When a toy robot is punched on this plate, the plate slides in and frees the head. Datum: x across from the middle, z up, y rearward; the chest's flat surface lies at y -40.6.

Requirements:
- Fill a window with corners at x ±5, z 54.3; ±8.6, z 50.6; ±8.6, z 42.8; ±3.8, z 30.4, plus 0.3 mm all round.
- Join a sliding catch behind it. The catch has a socket 4.8 mm wide and 1 mm deep, from y -31 to -30, at x 0, z 42. A 2.2 x 8 mm tapping screw comes through it from the rear.
- The catch lets go after 1.2 mm, and stops hard at 2.5 mm.
- The opponent's fist is wider than the window, so the chest's surface stops it.
- Trip at 2 to 3 N, many thousands of times.
- 60,000 a year.

How far the plate stands out decides whether a punch counts. A wide fist can push it only until it is level with the chest. Its face is at y -42.6, which is 2 mm proud, so even a flat fist gives 2 mm of travel where the catch needs 1.2. Two raised patches add 0.4 mm.

It is moulded in ABS as a shallow cap, 4.4 mm deep, with a front of 1.8 mm and sides of 1.5 mm. The rim stays behind the chest's surface, so no gap opens. The front edge is bevelled by about 1 mm, which lets a glancing fist slide on rather than catch.

One boss in the middle of the back takes the screw. It is 4.6 mm across at its end, enters the catch's socket by 1 mm, and has a 1.8 mm pilot hole, 11.2 mm deep. The screw reaches only 6.4 mm into it, but a hole of 7.4 mm would leave the boss solid for the last 3.4 mm behind the front, and 4.8 mm across there, which would draw a sink mark in the middle of the face. So the hole runs on into the front, and leaves 1.4 mm over its end. The boss now meets the 1.8 mm front as a ring with a 1.5 mm wall, which may still show faintly. As the screw comes from behind, the face shows no fastener. Two small sunk triangles decorate it.

CAD program (CadQuery, mm):

```python
"""Chest plate."""

import math
import cadquery as cq

THIN = 1.5  # inner mouldings and trims
WALL = 1.8  # outer shells
DRAFT = 1
CORE_DRAFT = 0.6  # ribs, bosses and bores
SIDES = (1, -1)  # the robot's left and right, along x
PILOT = {2.2: 1.8, 2.6: 2.1}  # tapping screw: its hole
SPIGOT = 1  # a screw boss enters its mate so far
PLATE = [(5, 54.3), (8.6, 50.6), (8.6, 42.8), (3.8, 30.4)]
PLATE_Y = (-42.6, -38.2)
CATCH_Z = 42
CHEST_MEET = -31
SCREW = 2.2


def flip(points, side=-1):
    return [(side * x, z) for x, z in points]


def both(half):
    return half + flip(half[::-1])


def slope(inset, length):
    """The taper that moves a side inward by inset over the length."""
    return math.degrees(math.atan2(inset, length))


def front(y):
    """A workplane square to y, which extrudes toward the robot's front."""
    return cq.Workplane("XZ", origin=(0, y, 0))


face, rim = PLATE_Y

plate = (
    front(rim)
    .polyline(both(PLATE))
    .close()
    .extrude(rim - face - 1, taper=slope(0.06, rim - face - 1))
    .faces("<Y")
    .wires()
    .toPending()
    .extrude(1, taper=slope(1.1 - 0.06, 1))
)
pocket = front(rim).polyline(both(PLATE)).close().offset2D(-THIN).extrude(rim - face - WALL, taper=DRAFT)
plate = plate.cut(pocket)

for s in SIDES:
    panel = flip([(7.3, 49.6), (7.3, 43), (5, 37.4), (3, 39.6)], s)
    plate = plate.union(front(face + 0.5).polyline(panel).close().extrude(0.9, taper=20))

for z in (51, 36):
    mark = [(-1.4, z), (1.4, z), (0, z - 2.6)]
    plate = plate.cut(front(face + 0.3).polyline(mark).close().extrude(1.3))

# The boss that a screw cuts its thread in
top = CHEST_MEET + SPIGOT
length = top - (face + 1)
radius = SCREW + 0.1
post = cq.Solid.makeCone(
    radius,
    radius + length * math.tan(math.radians(CORE_DRAFT)),
    length,
    cq.Vector(0, top, CATCH_Z),
    cq.Vector(0, -1, 0),
)
plate = plate.union(cq.Workplane(obj=post))

# runs on into the front, against a sink mark
pilot = front(top).center(0, CATCH_Z).circle(PILOT[SCREW] / 2).extrude(11.2)
plate = plate.cut(pilot)

result = plate
```
